A wheelbarrow's wheel hangs between two of these, one on the inner side of each frame rail.

Datum: the centre of the foremost axle position, sizes in mm.
- The rail is a 32 diameter steel tube. Its axis passes 55 to 58 above the line of the axle positions.
- The axle is an M8 bolt. The user must be able to move it back in two steps of about 30 to lighten the handles.
- A 24 diameter washer bears on the outer face and a 24 diameter spacer on the inner. The bolt clamps them with about 12.5 kN.
- The wheel puts up to 375 N on each plate, from below.
- It is welded to the rail, and both plates of a pair must line up.
- Mud, water and stones; painted.
- 100,000 a year.

A flat plate does this job: 3 mm S355, 102 long and 82 high. The bolt presses on a hole's edge with only 375 / (8 × 3) = 16 MPa, so strength at the holes is no issue.

Three holes of 8.5 mm stand at 31 pitch. That is wider than the 24 mm washer, so a washer never sits over the next hole. The plate reaches 18 below the holes and 20 beyond the end ones, which leaves at least 6 mm round the washer. The lower corners are clipped by 8 so that they don't catch.

The top edge is 64 above the holes, 6 to 9 mm over the rail's axis. There the round tube has fallen away from the plate by only a few mm, so the weld can bridge it. One press stroke cuts outline and holes together, which keeps the pitch alike in both plates of a pair. The plate is symmetrical through its thickness and fits either rail.

CAD program (OpenSCAD, mm):

```openscad
// Axle plate.

$fn = 96;

PLATE_T = 3;
CORNER_R = 1.5;  // punched corners
AXLE_HOLE_D = 8.5;
AXLE_PITCH = 31;
AXLE_HOLES = 3;
AXLE_EDGE = 20;
AXLE_BELOW = 18;
AXLE_ABOVE = 64;
AXLE_CLIP = 8;

AXLE_BACK = -AXLE_EDGE - (AXLE_HOLES - 1) * AXLE_PITCH;
AXLE_OUTLINE = [
    [AXLE_BACK, AXLE_ABOVE],
    [AXLE_BACK, AXLE_CLIP - AXLE_BELOW],
    [AXLE_BACK + AXLE_CLIP, -AXLE_BELOW],
    [AXLE_EDGE - AXLE_CLIP, -AXLE_BELOW],
    [AXLE_EDGE, AXLE_CLIP - AXLE_BELOW],
    [AXLE_EDGE, AXLE_ABOVE]
];
AXLE_HOLE_SPOTS = [for (k = [0 : AXLE_HOLES - 1]) [-k * AXLE_PITCH, 0]];

linear_extrude(height = PLATE_T, center = true)
    difference() {
        offset(r = CORNER_R)
            offset(delta = -CORNER_R)
                polygon(AXLE_OUTLINE);
        for (spot = AXLE_HOLE_SPOTS)
            translate(spot)
                circle(d = AXLE_HOLE_D);
    }
```
